This part closes the top of a drone's outrunner, drives the propeller and must pull cooling air up through the winding. Datum: its seat on the rotor ring, z 0, up positive.
- Ring below: 87 mm bore, 90 mm outside. On its bore, 42 magnets 5 mm wide, tops at z −3, to be spaced evenly.
- Shaft: 12.04 mm press seat, z −3 to 7; above it a 16 mm head, 1.7 thick.
- Upper bearing's inner ring, 12 to 17.1 mm, at z −3.
- Bearing housing, 33 mm outside, top at z −3; keep water out of it.
- Winding up to z −1, within radius 40.
- Propeller face z 9.5: four M3 on a 31 mm circle, on the diagonals, 6 mm into this part.
- 5.2 N m, 150 N upward, 4,400 rpm.
- Spray; 1,500 a year.

The cap has to be light, true and a fan at once. It is 6061-T6, turned with bore and spigot in one chucking, then milled from below.

A solid core, 42 mm across, takes the propeller's screws: 5.2 / 0.0155 / 4 = 84 N on each. From it 18 vanes, 1.2 mm thick, run out to the rim. Spinning, they throw air out through 18 vents 6 mm high, and fresh air follows up through the winding. A 95 mm lid overhangs the vents by 2 mm.

An 87.1 mm spigot presses into the ring. Below it, 2 mm fingers stand between the magnets and space them, with 0.1 mm of play on each side.

In the middle, a 16 mm boss meets only the bearing's inner ring. A skirt of 35 mm bore reaches 2 mm down over the housing, with a 1 mm gap, and sheds water. The shaft's head lies in a 2.5 mm recess below the propeller face.

CAD program (CadQuery, mm):

```python
"""Rotor cap. A centrifugal fan under a lid; its origin is in the face that rests on the ring."""

import math
import cadquery as cq

LEAD_IN = 0.3  # chamfer on seats, spigots and shaft ends
EDGE_BREAK = 0.2  # chamfer on turned rims that a hand meets; milled edges are tumbled
SMALL_CORNER_R = 2.6  # inside corners, for a 5 mm cutter
DIAGONALS = (45, 135, 225, 315)
BEARING_ID = 12
RING_D = 90
RING_WALL = 1.5
RING_BORE_R = RING_D / 2 - RING_WALL
POLES = 42
MAGNET_W = 5
MAGNET_PLAY = 0.1  # to each finger
RING_PRESS = 0.1
SPIGOT_H, FINGER_H, SPIGOT_WALL = 3, 2, 1.2
BAND_R, BAND_H = 45.5, 1
VENTS, VENT_H, VANE_T, VENT_PHASE = 18, 6, 1.2, 15
VENT_CUTTER_R, VENT_CUTTER_AT = 6, 47.2  # the vents end in a slot cutter's arc
LID_R, LID_T = 47.5, 1.2
CROWN_R, CAP_H = 22, 9.5
VANE_FOOT, VANE_ROOT_R = 2.5, 21
SKIRT_R, SKIRT_T = 17.5, 1.5  # keeps water from the top bearing
BOSS_R, BOSS_DROP = 8, 3  # it stands on the upper bearing's inner ring
SHAFT_HEAD_D = 16
SHAFT_HEAD_H = 2.5
SHAFT_SINK_R = SHAFT_HEAD_D / 2 + 0.1
HUB_SCREW_R = 15.5


def polar(radius, angle):
    return radius * math.cos(math.radians(angle)), radius * math.sin(math.radians(angle))


def spots(radius, angles=DIAGONALS):
    return [polar(radius, a) for a in angles]


def windows(inner, outer, count, web, corner, height, start=0):
    """Openings between two radii, parted by straight webs."""
    webs = (
        cq.Workplane("XY")
        .polarArray((inner + outer) / 2, 0, 360, count)
        .rect(outer - inner + 2, web)
        .extrude(height)
    )
    return (
        cq.Workplane("XY")
        .circle(outer)
        .circle(inner)
        .extrude(height)
        .cut(webs)
        .edges("|Z")
        .fillet(corner)
        .rotate((0, 0, 0), (0, 0, 1), start)
    )


SPIGOT_R = RING_BORE_R + RING_PRESS / 2
CAP_INSIDE_R = RING_BORE_R - SPIGOT_WALL
CAP_FOOT = -SPIGOT_H - FINGER_H
LID_H = BAND_H + VENT_H
VENT_SWING = math.degrees(math.pi / VENTS - math.asin(VANE_T / 2 / BAND_R)
                          - math.acos((BAND_R**2 + VENT_CUTTER_AT**2 - VENT_CUTTER_R**2) / (2 * BAND_R * VENT_CUTTER_AT)))


def vane_pockets():
    return windows(
        VANE_ROOT_R, CAP_INSIDE_R, VENTS, VANE_T, SMALL_CORNER_R, LID_H - VANE_FOOT, VENT_PHASE
    ).translate((0, 0, VANE_FOOT))


def cap_rim():
    """From the ring's shoulder up the band and round the lid."""
    top = LID_H + LID_T
    return [(BAND_R - EDGE_BREAK, 0), (BAND_R, EDGE_BREAK), (BAND_R, LID_H), (LID_R - EDGE_BREAK, LID_H), (LID_R, LID_H + EDGE_BREAK), (LID_R, top - EDGE_BREAK), (LID_R - EDGE_BREAK, top)]


def vents():
    """Curved slots through the band, one between each pair of vanes."""
    inner, outer = VENT_CUTTER_AT - VENT_CUTTER_R, VENT_CUTTER_AT + VENT_CUTTER_R
    x, y = polar(VENT_CUTTER_AT, VENT_SWING)
    dx, dy = polar(VENT_CUTTER_R, VENT_SWING + 90)
    vent = (
        cq.Workplane("XY", origin=(0, 0, BAND_H))
        .moveTo(*polar(inner, -VENT_SWING))
        .threePointArc((inner, 0), polar(inner, VENT_SWING))
        .threePointArc((x + dx, y + dy), polar(outer, VENT_SWING))
        .threePointArc((outer, 0), polar(outer, -VENT_SWING))
        .threePointArc((x + dx, -y - dy), polar(inner, -VENT_SWING))
        .close()
        .extrude(VENT_H)
        .val()
    )
    return (
        cq.Workplane("XY")
        .polarArray(0, VENT_PHASE + 180 / VENTS, 360, VENTS)
        .eachpoint(lambda loc: vent.moved(loc))
    )


bore, head = BEARING_ID / 2, SHAFT_SINK_R
cap = (
    cq.Workplane("XZ")
    .polyline([
        (bore, -BOSS_DROP), (BOSS_R, -BOSS_DROP), (BOSS_R, VANE_FOOT), (SKIRT_R, VANE_FOOT), (SKIRT_R, CAP_FOOT), (SKIRT_R + SKIRT_T, CAP_FOOT), (SKIRT_R + SKIRT_T, VANE_FOOT),
        (CAP_INSIDE_R, VANE_FOOT), (CAP_INSIDE_R, CAP_FOOT), (SPIGOT_R - LEAD_IN, CAP_FOOT), (SPIGOT_R, CAP_FOOT + LEAD_IN), (SPIGOT_R, 0), *cap_rim(), (CROWN_R, CAP_H),
        (head, CAP_H), (head, CAP_H - SHAFT_HEAD_H), (bore + LEAD_IN, CAP_H - SHAFT_HEAD_H), (bore, CAP_H - SHAFT_HEAD_H - LEAD_IN)])
    .close()
    .revolve(360, (0, 0, 0), (0, 1, 0))
)
cap = cap.cut(vane_pockets()).cut(vents())

# the fingers that are left space the magnets
magnets = (
    cq.Workplane("XY", origin=(0, 0, CAP_FOOT))
    .polarArray(CAP_INSIDE_R + 0.5, 0, 360, POLES)
    .rect(4, MAGNET_W + 2 * MAGNET_PLAY)
    .extrude(FINGER_H)
)
screws = (
    cq.Workplane("XY", origin=(0, 0, VANE_FOOT))
    .pushPoints(spots(HUB_SCREW_R))
    .circle(1.5)  # M3
    .extrude(CAP_H)
)

result = cap.cut(magnets).cut(screws)
```
